Design the large gear of the first reduction stage in a robot's base joint. A motor pinion drives it, and it turns a hollow shaft that feeds the main reducer.

- Pinion: 23 teeth, module 2, 20°, hardened, 115 mm from the shaft's axis. The ratio must be 4 to 1.
- Datum: the shoulder on the shaft. The pinion's teeth reach from 1 mm below it to 17 mm above.
- Shaft seat: 70.04 mm, ground, from the shoulder upward, with a key 5 wide that stands 2 mm proud.
- Chamber: 196 mm across, with its ceiling 19 mm above the shoulder.
- Peak torque 67 N m, both ways; up to 674 rpm, in grease.
- Play in the mesh shows at the tool, so the teeth must run true to the seat.
- 1,000 a year.

Four times 23 gives 92 teeth, and module 2 then gives the 115 mm centres. The tip circle is 188 mm, 4 mm clear of the chamber wall.

The face is 16 mm wide and lies inside the pinion's 18 mm, so 1 mm of height error loses no contact. Peak tooth force is 67/0.092 = 730 N, and bending about 730/(16×2×0.44) = 52 N/mm². Wear therefore decides the material: heat-treated 42CrMo4 with induction-hardened teeth.

The teeth are hobbed to size and not ground after hardening. Each is cut 0.08 mm thin, so that small distortions cannot jam the mesh. The 70 mm bore is ground last, true to the teeth, and presses on with 0.04 mm of interference. The broached keyway, 2.3 mm deep, clears the key's top by 0.3 mm. The gear is a plain disc without a hub, since the shaft's shoulder squares it.

The part in CadQuery (millimetres):

```python
"""Large gear of the base joint, J1. Heights are from the robot's floor: the shaft's shoulder, the brief's datum, is at z = 288, and z points up."""

import math
import cadquery as cq


def polar(radius, angle, x=0, y=0):
    return x + radius * math.cos(math.radians(angle)), y + radius * math.sin(math.radians(angle))


def level(z):
    return cq.Workplane("XY", origin=(0, 0, z))


J1_MODULE = 2
J1_WHEEL_TEETH = 92
WHEEL_LOW = 288
WHEEL_TOP = 304
WHEEL_BORE = 70
WHEEL_KEY = (5, 12)

BACKLASH = 0.08


def gear_outline(plane, module, teeth, backlash):
    """Involute teeth of 20 degrees, one of them on +x."""
    pitch = module * teeth / 2
    base, tip, root = pitch * math.cos(math.radians(20)), pitch + module, pitch - 1.25 * module

    def half(radius):
        angle = math.acos(min(base / radius, 1))
        return math.degrees((math.pi / 2 - backlash / module) / teeth + math.tan(math.radians(20)) - math.radians(20) - math.tan(angle) + angle)

    middle = (2 * root + tip) / 3
    wire = plane.moveTo(*polar(root, -half(root)))
    for k in range(teeth):
        a = 360 * k / teeth
        if k:
            wire = wire.lineTo(*polar(root, a - half(root)))
        wire = (
            wire.threePointArc(polar(middle, a - half(middle)), polar(tip, a - half(tip)))
            .lineTo(*polar(tip, a + half(tip)))
            .threePointArc(polar(middle, a + half(middle)), polar(root, a + half(root)))
        )
    return wire.close()


WHEEL_KEYWAY_TOP = WHEEL_BORE / 2 + 2.3

gear = gear_outline(level(WHEEL_LOW), J1_MODULE, J1_WHEEL_TEETH, BACKLASH).extrude(WHEEL_TOP - WHEEL_LOW)
gear = gear.cut(level(WHEEL_LOW).circle(WHEEL_BORE / 2).extrude(WHEEL_TOP - WHEEL_LOW))

# both rims of the bore
gear = gear.edges(cq.selectors.BoxSelector((-1, -1, WHEEL_LOW - 1), (1, 1, WHEEL_TOP + 1))).chamfer(0.8)

# keyway
gear = gear.cut(level(WHEEL_LOW).box(WHEEL_KEYWAY_TOP, WHEEL_KEY[0], WHEEL_TOP - WHEEL_LOW, centered=(False, True, False)))

result = gear
```
